In a vacuum capacitor this plate carries the moving electrode and passes 60 A at 13.56 MHz to it from a bellows. Its underside is the datum. There a copper strip, 0.4 mm thick, stands on edge with 1 mm sunk in, wound in 18 half turns whose radii grow from 11.5 to 30.2 mm about two centres 1.2 mm apart, joined by 0.5 mm straights. On the upper side a steel sleeve of 19.98 mm diameter ends at 2 mm height, and the bellows' 56 mm end sits at 3.5 mm and is sealed on its side too. All three share one axis. The air inside the bellows pushes the plate down, and the sleeve holds it back with up to 225 N. The plate moves in vacuum inside a ceramic bore of 70 mm. We need 1,000 a year.

OFHC copper suits the current and the vacuum, and it brazes to all three neighbours. The plate is turned, and the strip's groove is then milled.

I make it 65 mm in diameter: the groove reaches a radius of 31.6 mm, and 2.5 mm stays free to the ceramic. Both rim edges are rounded to 0.8 mm to keep the electric field down.

The groove is a 60° V, 1.35 mm deep, so the strip centres itself on both upper edges. It starts just outside the sleeve's socket, so the two cuts don't thin the same copper.

Sleeve and bellows each get a socket 1.5 mm deep, 20.03 and 56.1 mm wide, cut in one chucking so that they share an axis. The bellows' socket is the inside of a raised rim, which gives the braze a wall as well as a floor. Chamfers lead both parts in.

The part in build123d (millimetres):

```python
"""Moving plate. Carries the moving spiral under it; one socket takes the bellows' cuff, one the sleeve."""

from math import radians, tan
from build123d import *

EDGE = 0.3  # edge break
LEAD_IN = 0.5
BRAZE_PLAY = 0.05  # on the diameter of a brazed spigot
RUN_PLAY = 0.02  # least play of the sleeve in its guide, 20 H6/f6
STRIP_T = 0.4
GAP = 0.7
SPIRAL_R, HALF_TURNS = 11.5, 18  # middle of the strip in the first half turn
SPIRAL_FLAT = 0.5  # straight between two half turns
VEE, STRIP_SUNK = radians(60), 1  # a V groove centres the strip's edge on both flanks
MOVING_D, MOVING_T, MOVING_RIM_R = 65, 3.5, 0.8
SOCKET_H, CUFF_PLAY = 1.5, 0.1  # sockets take the sleeve's foot and the bellows' cuffs
BELLOWS_D = 56
GUIDE_BORE = 20
MOVING_H = MOVING_T + SOCKET_H
SPIRAL_STEP, GROOVE_DEPTH = STRIP_T + GAP, STRIP_SUNK + STRIP_T / 2 / tan(VEE / 2)
SPIRAL_RADII = [SPIRAL_R + k * SPIRAL_STEP for k in range(HALF_TURNS)]
SPIRAL_ARCS = [[((-1) ** k * (x - SPIRAL_STEP / 2), (-1) ** k * SPIRAL_FLAT / 2) for x in (r, -r)] for k, r in enumerate(SPIRAL_RADII)]
SLEEVE_D = GUIDE_BORE - RUN_PLAY
CUFF_SEAT_D = BELLOWS_D + CUFF_PLAY
SLEEVE_SEAT_D = SLEEVE_D + BRAZE_PLAY


def half_section(*corners):
    """The outline of a round piece, from corners given as (diameter, z)."""
    Polygon(*[(d / 2, z) for d, z in corners], align=None)


def rims(piece, *corners):
    """The round edges of a piece at these (diameter, z)."""
    return [e for e in piece.edges().filter_by(GeomType.CIRCLE) for d, z in corners
            if abs(2 * e.radius - d) < 1e-3 and abs(e.arc_center.Z - z) < 1e-3]


def along_spiral(*corners):
    """A section, given as corners (across, z), swept along the middle of the strip."""
    with BuildPart(mode=Mode.PRIVATE) as swept:
        with BuildLine():
            for (start, end), radius in zip(SPIRAL_ARCS, SPIRAL_RADII):
                SagittaArc(start, end, -radius)
            for (_, end), (start, _) in zip(SPIRAL_ARCS, SPIRAL_ARCS[1:]):
                Line(end, start)
        with BuildSketch(Plane.XZ.offset(-SPIRAL_FLAT / 2)), Locations((SPIRAL_R - SPIRAL_STEP / 2, 0)):
            Polygon(*corners, align=None)
        sweep()
    return swept.part


def spiral_groove():
    """The V groove under z = 0, with round ends."""
    mouth = GROOVE_DEPTH * tan(VEE / 2)
    with BuildPart(mode=Mode.PRIVATE) as groove:
        add(along_spiral((-mouth, 0), (0, -GROOVE_DEPTH), (mouth, 0)))
        for end, arc in ((SPIRAL_ARCS[0][0], -180), (SPIRAL_ARCS[-1][1], 180)):
            with BuildSketch(Plane(end, x_dir=(1, 0, 0), z_dir=(0, -1, 0))):
                Polygon((0, 0), (0, -GROOVE_DEPTH), (mouth, 0), align=None)
            revolve(axis=Axis(end, (0, 0, 1)), revolution_arc=arc)
    return groove.part


floor = MOVING_T - SOCKET_H
with BuildPart() as plate:
    with BuildSketch(Plane.XZ):
        half_section((0, 0), (MOVING_D, 0), (MOVING_D, MOVING_H), (CUFF_SEAT_D, MOVING_H), (CUFF_SEAT_D, MOVING_T),
                     (SLEEVE_SEAT_D, MOVING_T), (SLEEVE_SEAT_D, floor), (0, floor))
    revolve(axis=Axis.Z)
    fillet(rims(plate, (MOVING_D, 0), (MOVING_D, MOVING_H)), MOVING_RIM_R)
    chamfer(rims(plate, (CUFF_SEAT_D, MOVING_H)), LEAD_IN)
    chamfer(rims(plate, (SLEEVE_SEAT_D, MOVING_T)), EDGE)
    mirror(spiral_groove(), Plane.XY, mode=Mode.SUBTRACT)

result = plate.part
```
